This is the body of a fanless 38 N m servo motor: it holds the stator and sheds its heat. z runs rearward from the mounting face, x toward the connector.

- Ends at z = 17 and 434. Each takes a shield with a 169.92 mm spigot, 9 mm long, a 2 mm O-ring, and 9 mm screw holes at x ±78.5, y ±55. A 3 mm dowel places each shield, at x = 78 and y = 44 in front, y = −44 behind.
- Stator: 165.1 mm diameter, 320 mm long from z = 74, 28 kg. Pockets for 6 mm pins at z = 117, at 90, 180 and 270° from x. A notch along the stack at 0° takes a 5 mm pin at z = 389, which clocks it.
- Winding heads: the front one 29.5 mm long and 161 mm across; the rear one, with its leads, 31 mm long and up to 169.6 mm across.
- Hold 110 N m, also at 120 °C; in 40 °C air, shed more than 650 W through the ribs and the mounting flange together.
- Connector base: 75 mm square, centred at z = 390, M4 holes 24 mm apart along z and 56 mm across. Leads enter here. Inside its opening, an M5 screw at z = 378 holds the earth lug on bare metal.
- M12 mounting bolts on a 215 mm circle at 45°, reached from behind.
- Two M8 lifting eyes with 20 mm shanks; motor 63 kg.
- Fit a 225 mm square.
- 2,000 a year.

The section is constant and needs ribs for cooling, so it is extruded in 6063-T6, sawn and bored. Six grooves on each face form the ribs beside a flat 72 mm band, which seats the connector. The corners are open channels, so the mounting bolts can be reached, the upper two once the lifting eyes are out.

The stator bore is 165 mm, 0.1 mm tight when cold. A 162 mm shoulder stops the stack at z = 74, and a 30° cone leads it in from the rear. Aluminium outgrows the steel by 0.0019 mm/K, so the grip ends near 73 °C. Three 5.97 mm holes therefore hold pins that lock the stack when hot. The wall over the stator is 13 mm at its thinnest, in the middle of the band.

The spigot seats are 170 mm, with shallow cones that let the O-rings enter uncut. A 27 x 42 mm window passes the leads. The lifting eyes stand upright in the upper corner channels: a hoist above the motor would pull sideways eyes at 90° to their shanks, and ordinary eye bolts are rated only up to 45°. Sling legs may lean that far, in line with the rings, which washers under the collars set. Even if one leg took all 63 kg, it would pull 63 / cos 45° = 89 kg, and an ordinary M8 eye bears 95 kg at that angle. The eye threads run down through the outer ribs of the side faces; grooves open them on one side for 11.5 mm, so they need a proof load. Until they have passed it, the motor must not hang from them: lift it in two slings round the housing, each rated for at least 63 kg.

The part in CadQuery (millimetres):

```python
"""Housing."""

import math
import cadquery as cq

FLANGE_T = 17
BODY, BODY_END = 191, 434
RIB_OUT, CHANNEL_R, RIB_TIP_R, GROOVE_R = 64.5, 13, 1, 2
GROOVES = [(36, 41.5, 91.5), (47, 52.5, 86), (55.5, 61.5, 84)]  # from, to, floor
TIE_X = 78.5
TIE_Y = 55
TIE_D = 8
TIES = [(sx * TIE_X, sy * TIE_Y) for sx, sy in ((1, 1), (-1, 1), (-1, -1), (1, -1))]
TIE_THREAD_L = 20
DOWEL_X = 78
DOWEL_Y = -44
DOWEL_IN = 6
DOWEL_TIGHT = 2.99
EXTRUDED_BORE, STATOR_BORE, HEAD_ROOM_D = 160, 165, 169.7
STOP_D, STOP_L, STATOR_LEAD_ANGLE = 162, 1.5, 30  # the shoulder on which the stack stops, and the cone that leads it in
PIN_L = 14
PIN_TIGHT = 4.97
PIN_X = -1
LOCK_L = 16
LOCK_TIGHT = 5.97
LOCK_Z = 117
LOCK_ANGLES = (90, 180, 270)
SEAT_D = 170
FRONT_SEAT_L, REAR_SEAT_L = 10, 35
EYE_X = 84.5
EYE_THREAD = 8
EYE_THREAD_L = 22
EYE_SPOT_D = 21
EYES = [(1, 76, -35), (-1, 318, -35)]  # side, place along the housing, turn of the ring, in line with the sling
RING_LEAD = (0.75, 2)  # across and along: the 20 degree mouth of a bore that takes an O-ring, ISO 3601
DRAFT = 2
PITCH = {3: 0.5, 4: 0.7, 5: 0.8, 8: 1.25, 10: 1.5}
TAP_DRILL = {3: 2.5, 4: 3.3, 5: 4.2, 8: 6.8, 10: 8.5}
STACK_Z = 74
BASE_Z = 390
BASE_SCREWS = [(x, y) for x in (-12, 12) for y in (-28, 28)]
WINDOW = (5, 32)
OPENING_W = 42
OPENING_R = 7
EARTH_X, EARTH_THREAD_L, EARTH_SPOT_D, EARTH_SPOT_H = -12, 8, 12.7, 0.3  # the spot-face is masked for painting
LUG_REACH = 10


def polar(radius, angle):
    return radius * math.cos(math.radians(angle)), radius * math.sin(math.radians(angle))


def lean(height, angle=DRAFT):
    """How far a drafted wall moves over this height."""
    return height * math.tan(math.radians(angle))


def turned(points):
    """A solid of revolution about Z through (radius, z) points."""
    return cq.Workplane("XZ").polyline(points).close().revolve(360, (0, 0, 0), (0, 1, 0))


def mouth(diameter, face, way):
    """Profile points of an O-ring's lead-in to a bore that runs from a face along way."""
    return [(diameter / 2 + RING_LEAD[0], face), (diameter / 2, face + way * RING_LEAD[1])]


def tapped(size, length):
    """A blind tapped hole below z = 0: the thread, and the drilled hole under it."""
    r, depth = TAP_DRILL[size] / 2, length + 2 * PITCH[size]
    return turned([(0, 0), (size / 2, 0), (size / 2, -length), (r, -length), (r, -depth), (0, -depth - lean(r, 20))])


def drilled(diameter, depth):
    return turned([(0, 0), (diameter / 2, 0), (diameter / 2, -depth), (0, -depth - lean(diameter / 2, 20))])


def placed(tool, plane, points):
    """Copies of a tool at points of a plane."""
    return cq.Workplane(plane).pushPoints(points).eachpoint(lambda loc: tool.val().moved(loc), True)


def facing(z, way):
    """The plane at z whose normal points along way, with its origin on the axis."""
    return cq.Plane((0, 0, z), (1, 0, 0), (0, 0, way))


BAND = cq.Plane((BODY / 2, 0, BASE_Z), (0, 0, 1), (1, 0, 0))  # the flat band under the power connector


def lock_plane(angle):
    return cq.Plane((*polar(BODY / 2, angle), LOCK_Z), (0, 0, 1), (*polar(1, angle), 0))


def eye_plane(side, z):
    """On the floor of an upper corner channel, facing up, so that a hoist pulls along the shank."""
    return cq.Plane((side * EYE_X, RIB_OUT, z), (0, 0, 1), (0, 1, 0))


def housing_extrusion():
    """The extruded profile: a flat band and six ribs on each side, and a bolt channel at each corner."""
    length = BODY_END - FLANGE_T
    base = cq.Workplane("XY", origin=(0, 0, FLANGE_T))
    body = (
        base.rect(BODY, 2 * RIB_OUT).extrude(length)
        .union(cq.Workplane("XY", origin=(0, 0, FLANGE_T)).rect(2 * RIB_OUT, BODY).extrude(length))
        .edges("|Z")
        .filter(lambda e: max(abs(e.Center().x), abs(e.Center().y)) < RIB_OUT + 0.01)
        .fillet(CHANNEL_R)
    )
    for start, end, floor in GROOVES:
        middle = (start + end) / 2
        grooves = (
            cq.Workplane("XY", origin=(0, 0, FLANGE_T))
            .pushPoints([(floor + 10, middle), (floor + 10, -middle)])
            .rect(20, end - start)
            .extrude(length)
            .edges("|Z")
            .fillet(GROOVE_R)
        )
        for angle in (0, 90, 180, 270):
            body = body.cut(grooves.rotate((0, 0, 0), (0, 0, 1), angle))
    body = (
        body.edges("|Z")
        .filter(lambda e: max(abs(e.Center().x), abs(e.Center().y)) > BODY / 2 - 0.01)
        .fillet(RIB_TIP_R)
    )
    return body.cut(cq.Workplane("XY", origin=(0, 0, FLANGE_T)).circle(EXTRUDED_BORE / 2).extrude(length))


STATOR_MOUTH = BODY_END - REAR_SEAT_L - (SEAT_D - STATOR_BORE) / 2 / lean(1, STATOR_LEAD_ANGLE)

seat, room, stop = SEAT_D / 2, HEAD_ROOM_D / 2, STOP_D / 2
housing = housing_extrusion()

# Spigot seats, room round the winding heads, and the stator bore between its stop and its lead-in
housing = housing.cut(turned([
    (0, FLANGE_T), *mouth(SEAT_D, FLANGE_T, 1), (seat, FLANGE_T + FRONT_SEAT_L), (room, FLANGE_T + FRONT_SEAT_L),
    (room, STACK_Z - STOP_L), (stop, STACK_Z - STOP_L), (stop, STACK_Z), (STATOR_BORE / 2, STACK_Z), (STATOR_BORE / 2, STATOR_MOUTH),
    (seat, BODY_END - REAR_SEAT_L), *mouth(SEAT_D, BODY_END, -1)[::-1], (0, BODY_END),
]))

# Shield screws and dowels in both ends
for z, way in ((FLANGE_T, -1), (BODY_END, 1)):
    housing = housing.cut(placed(tapped(TIE_D, TIE_THREAD_L), facing(z, way), TIES))
    housing = housing.cut(placed(drilled(DOWEL_TIGHT, DOWEL_IN + 1), facing(z, way), [(DOWEL_X, DOWEL_Y)]))

# Window for the leads, screws of the connector base, stator pin, earth screw on its bare seat
window = (
    cq.Workplane(BAND)
    .center(sum(WINDOW) / 2, 0)
    .rect(WINDOW[1] - WINDOW[0], OPENING_W)
    .extrude(-18)
    .edges("|X")
    .fillet(OPENING_R)
)
housing = (
    housing.cut(window)
    .cut(placed(tapped(4, 9), BAND, BASE_SCREWS))
    .cut(cq.Workplane(BAND).center(PIN_X, 0).circle(PIN_TIGHT / 2).extrude(-(PIN_L + 2)))
    .cut(placed(tapped(5, EARTH_THREAD_L), BAND, [(EARTH_X, 0, -EARTH_SPOT_H)]))
    .cut(
        cq.Workplane(BAND)
        .center(EARTH_X, LUG_REACH / 2)
        .slot2D(LUG_REACH + EARTH_SPOT_D, EARTH_SPOT_D, 90)
        .extrude(-EARTH_SPOT_H)
    )
)
for angle in LOCK_ANGLES:
    housing = housing.cut(cq.Workplane(lock_plane(angle)).circle(LOCK_TIGHT / 2).extrude(-LOCK_L))

# The eye bolts are screwed down through the two upper ribs of each side face and the floors of the grooves, into the broad third rib
for side, z, _ in EYES:
    housing = housing.cut(placed(tapped(EYE_THREAD, EYE_THREAD_L), eye_plane(side, z), [(0, 0)]))
    housing = housing.cut(cq.Workplane(eye_plane(side, z)).circle(EYE_SPOT_D / 2).extrude(5))

result = housing
```
